On the back of each finger of a data glove, a flat cable (6 x 1.2 mm) comes out of a cloth channel, stands up in a slack loop and goes back in through the same hole; this part edges that hole. The cable slides with every bend of the finger and may not bend tighter than a 3.8 mm radius here. The cloth is 0.8 mm thick and arched across the finger to a 30 mm radius. Centred on the hole, it is turned up into a collar 0.7 mm high with an opening of 11 x 8 mm, longer along the finger. The loop can be tugged by props, and the glove is washed after every hire. Yearly need: 3,000.

Sliding cable would fray bare cloth, so the hole needs a smooth rim that covers the cloth's edge. The opening is 10.6 x 7.6 mm. Its width clears the 6 mm cable, and its length leaves both legs of the loop room to curve up from the channel.

A raised rim, 1.4 mm high, has a groove underneath that swallows the cloth's collar. A 0.7 mm lip over the collar keeps the cable off the cut edge, and the rim's outer edge is rounded to 0.45 mm. Square edges on the opening would scrape the cable just where it slides and is tugged, so its upper edge is rounded to 0.45 mm too and its lower edge to 0.2 mm; together they take 0.65 mm of the 0.7 mm lip. The lower rounding ends where the cloth's collar begins, so the cut edge stays covered. The cable's wear there must still be tested.

Round it lies a flange 0.9 mm thick, 18.5 x 15 mm overall. That leaves at least 2 mm beyond the rim for stitches. Its underside follows the 30 mm arch, so it doesn't lift at the sides.

TPU bends with the glove, can be sewn through and stands washing. The groove opens downward, so a plain two-part mould makes it, and 3,000 a year justify that tool. Its halves meet inside the opening, between the two roundings, so any flash there must be trimmed off: the cable slides over it.

The model, in build123d:

```python
"""Eyelet."""

from build123d import *

CLOTH = 0.8
EYELET, EYELET_HOLE = (18.5, 15, 5), (10.6, 7.6, 2.2)  # length, width, corner
EYELET_THICK, EYELET_CURVE, EYELET_COLLAR, EYELET_RIM = 0.9, 30, 0.7, (1.7, 1.4)


def outline(points, inset=0):
    """A sketch through points (u, v) or (u, v, corner radius)."""
    face = Face(Wire.make_polygon([(p[0], p[1], 0) for p in points]))
    if inset:
        face = Face(face.outer_wire().offset_2d(-inset, kind=Kind.INTERSECTION))
    for u, v, radius in (p for p in points if len(p) > 2 and p[2] > inset):
        face = face.fillet_2d(radius - inset, [face.vertices().sort_by_distance((u, v, 0))[0]])
    return face


def oblong(u0, u1, v0, v1, radius=0):
    return [(u0, v0, radius), (u1, v0, radius), (u1, v1, radius), (u0, v1, radius)]


def centred(length, width, radius=0):
    return oblong(-length / 2, length / 2, -width / 2, width / 2, radius)


def prism(axis, points, start, end, inset=0):
    """An outline extruded along X (points y, z), Y (points x, z) or Z (points x, y)."""
    plane = {"X": Plane.YZ.offset(start), "Y": Plane.XZ.offset(-start), "Z": Plane.XY.offset(start)}[axis]
    along = {"X": Axis.X, "Y": Axis.Y, "Z": Axis.Z}[axis].direction
    return Solid.extrude(plane * outline(points, inset), along * (end - start))


def roller(radius, y, z):
    """A cylinder along the hand, for seats that lie on it."""
    return Solid.make_cylinder(radius, 80, Plane((-40, y, z), z_dir=(1, 0, 0)))


def collar(grow):
    """The outline of the cloth's collar inside an eyelet."""
    length, width, corner = EYELET_HOLE
    return centred(length + 0.4 + 2 * grow, width + 0.4 + 2 * grow, corner + 0.2 + grow)


def eyelet_seat(rise=0):
    return roller(EYELET_CURVE + rise, 0, -EYELET_CURVE)


def eyelet_groove():
    return prism("Z", collar(CLOTH), -3, EYELET_COLLAR)


(length, width, corner), (rim, height) = EYELET_HOLE, EYELET_RIM
with BuildPart() as eyelet:
    with BuildSketch():
        RectangleRounded(*EYELET)
    extrude(amount=3, both=True)
    add(eyelet_seat(EYELET_THICK), mode=Mode.INTERSECT)
    with BuildSketch(Plane.XY.offset(height)):
        RectangleRounded(length + 2 * rim, width + 2 * rim, corner + rim)
    extrude(amount=-height - 0.5)
    fillet(eyelet.edges().group_by(Axis.Z)[-1], 0.45)
    add([eyelet_seat(), eyelet_groove()], mode=Mode.SUBTRACT)
    with BuildSketch():
        RectangleRounded(*EYELET_HOLE)
    extrude(amount=3, both=True, mode=Mode.SUBTRACT)
    for side, radius in ((0, 0.2), (-1, 0.45)):  # the opening's lower and upper edge, where the cable slides
        lip = eyelet.faces().filter_by(Axis.Z).sort_by(Axis.Z)[side]
        fillet(lip.inner_wires()[0].edges(), radius)

result = eyelet.part
```
